A hand-turned screw raises and lowers the cutter carriage of a field robot. The screw stays in place; this piece travels on it and lifts the carriage. Sizes are from the screw's axis, which is upright.

- Screw: stainless M10 x 1.5.
- Carriage: a 3 mm upright plate whose near face is 22.5 mm to the left, with two 5.5 mm holes, 11 mm ahead of and behind the axis, level with each other.
- Load: the carriage's weight, 122 N, while its clamp bolts are slack.
- Travel: 60 mm. At the top, a lock nut on the screw comes to 14 mm above the holes' level.
- Room: 19 mm to the right, 20 mm to the rear.
- It is never greased, and lives in dust and wet clippings.
- 50 a year.

A stainless screw in a metal nut can gall when it runs dry and dirty. Acetal runs on it without grease and doesn't rust. At 50 a year a mould makes no sense, so the nut is a block sawn from bar, then drilled and tapped in a jig.

It measures 36 x 32 x 20 mm. The M10 thread runs through the full 20 mm, about 13 turns, which 122 N hardly loads. The block reaches 22.5 mm left to the plate and 9.5 mm right, and stays 4 mm below the lock nut at the top.

The offset load tries to tip the block: 122 x 22.5 = 2.7 N·m. Two screws, 10 mm below its upper edge, hold that with about 137 N each. Their M5 threads are 20 mm deep, because plastic needs length. They pass the main thread with 3.5 mm of material between.

CAD program (CadQuery, mm):

```python
"""Jack nut."""

from math import radians, tan
import cadquery as cq

PITCH = {3: 0.5, 4: 0.7, 5: 0.8, 6: 1, 8: 1.25, 10: 1.5, 12: 1.75, 16: 2}
GUSSET_Y = 58
GUSSET_T = 3
JACK_AT = (333, 34)
JACK_NUT = (36, 32, 20)


def tapped_hole(diameter, depth):
    """A tapped hole down -Y from the origin that ends in a drill's point, drilled three pitches further."""
    core, end = diameter - PITCH[diameter], depth + 3 * PITCH[diameter]
    return (
        cq.Workplane("XY")
        .polyline([
            (0, 0),
            (diameter / 2, 0),
            (diameter / 2, -depth),
            (core / 2, -depth),
            (core / 2, -end),
            (0, -end - core / 2 / tan(radians(59))),
        ])
        .close()
        .revolve(360, (0, 0), (0, 1))
    )


JACK_NUT_Y, JACK_SCREW_X, JACK_TAP = GUSSET_Y - GUSSET_T / 2 - JACK_AT[1], (-11, 11), 20  # from the jack screw's axis

length, width, height = JACK_NUT
nut = (
    cq.Workplane("XY")
    .box(length, width, height)
    .translate((0, JACK_NUT_Y - width / 2, 0))
    .cut(cq.Workplane("XY").circle(10 / 2).extrude(height, both=True))
)
for x in JACK_SCREW_X:
    nut = nut.cut(tapped_hole(5, JACK_TAP).translate((x, JACK_NUT_Y, 0)))

result = nut
```
